Three seams on each robot arm need a cover that keeps coolant off twelve countersunk screws; 180 covers a year.

The screws sit in a collar 147 mm across. It ends at a step on one side, where the body is 150 mm across, or 152 mm at one of the seams. At two of the seams the other side turns: a PTFE ring lies there, 12.2 mm from the step, and slides on the next housing's face, up to 360 degrees either way. At the third seam both sides are fixed and the room is 12 mm.

The cover goes on last, over a finished housing with a girth of up to 567 mm, and must come off again for service without tools that scratch paint. Expect oil and coolant.

The cover must stretch, grip and press sideways at once, which points to a plain rubber ring. NBR stands oil and coolant. I cut it from extruded sleeve, so there is no mould to pay for.

The bore is 145 mm, 2 mm less than the collar, and that stretch holds it over the screw heads. Getting it there takes more: 567 mm of girth against 145π = 456 mm is a stretch of about a quarter, which the rubber can take.

The ring is 12.7 mm long. At the turning seams it is squeezed by 0.5 mm and so presses the PTFE ring against the housing; at the fixed seam it is squeezed by 0.7 mm. One size serves all three.

The wall is 2.75 mm. Beside a 150 mm body the step is 1.5 mm, so the band stands about 1.2 mm proud there and can be gripped by hand.

The model, in CadQuery:

```python
"""Large band, as cut. At a turning seam z = 0 is the next housing's face, on which the PTFE ring slides; the collar's step lies at z = -13."""

import cadquery as cq

GAP, GLIDE_T, COLLAR_IN, BAND_STRETCH = 1, 0.8, 1.5, 0.02  # at a seam: running gap, PTFE ring, the collar's step under the rubber band, the band's undersize as a share of the collar (capped at 2 mm, which sets this band's bore)
BAND_SQUEEZE = 0.5  # the band is this much longer than its room, and presses the PTFE ring on the housing's face

radius = 75
collar = 12
collar_r = radius - COLLAR_IN

outside = 2 * radius + 0.5
inside = round(2 * collar_r - min(2 * collar_r * BAND_STRETCH + 0.05, 2), 1)
z0, z1 = -GAP - collar - BAND_SQUEEZE, -GLIDE_T

band = (
    cq.Workplane("XY", origin=(0, 0, z0))
    .circle(outside / 2)
    .circle(inside / 2)
    .extrude(z1 - z0)
)

result = band
```
